When the user lifts the dust container out of our robot, nothing may fall back out of its inlet. A flap inside must cover the opening whenever the fan is off, and swing clear when it runs.

The opening is in an upright wall, 56 mm wide and 11 mm high with 2.5 mm corners. Seen from inside, the flat wall around it is free for 3.7 mm above the opening, up to the container's top plate. It is free for 2 mm at the end next to the tank, and for more than 5 mm at the other end and below. Behind the opening there is open room for a full swing.

The fan can pull up to 5,000 Pa, but a clogged filter leaves far less, so the flap should start to open at about 100 Pa. Expect hair, grit and damp dust. We need 100,000 a year.

Only a very limp flap opens at 100 Pa, and a hinge with a pin would collect hair. So the flap is its own hinge: a piece of EPDM sheet, 0.5 mm thick, bonded to the wall along its top edge.

It measures 59 × 16.1 mm. It laps the opening by 1.5 mm at each end and 1.7 mm below, enough to rest on the wall all round. The top lap is 3.4 mm, for the bond, and stays 0.3 mm under the top plate.

About 12.7 mm hang free, 11 of them over the opening. At 100 Pa and a rubber modulus of 5 MPa, the tip bends inward by 0.0056 × 11³ × (4 × 12.7 − 11) / (24 × 5 × 0.61) = 4 mm. Twice the thickness would be eight times as stiff and hardly move. When the fan stops, the rubber's spring and its weight close it.

The outline is a plain rectangle with 1 mm corners, cut from sheet on a steel-rule die.

The model, in OpenSCAD:

```openscad
// Inlet flap.
// Bonded along its top; about 100 Pa swing it in, and it falls shut when the fan stops.

$fn = 96;

PORT_X0 = -47;
PORT_X1 = 9;
PORT_Z0 = 38;
PORT_Z1 = 49;
FLAP_T = 0.5;

module rect(x0, x1, y0, y1, corner = 0) {
    translate([x0 + corner, y0 + corner])
        offset(r = corner)
            square([x1 - x0 - 2 * corner, y1 - y0 - 2 * corner]);
}

module inlet_flap() {
    linear_extrude(height = FLAP_T)
        rect(PORT_X0 - 1.5, PORT_X1 + 1.5, PORT_Z0 - 1.7, PORT_Z1 + 3.4, 1);
}

inlet_flap();
```
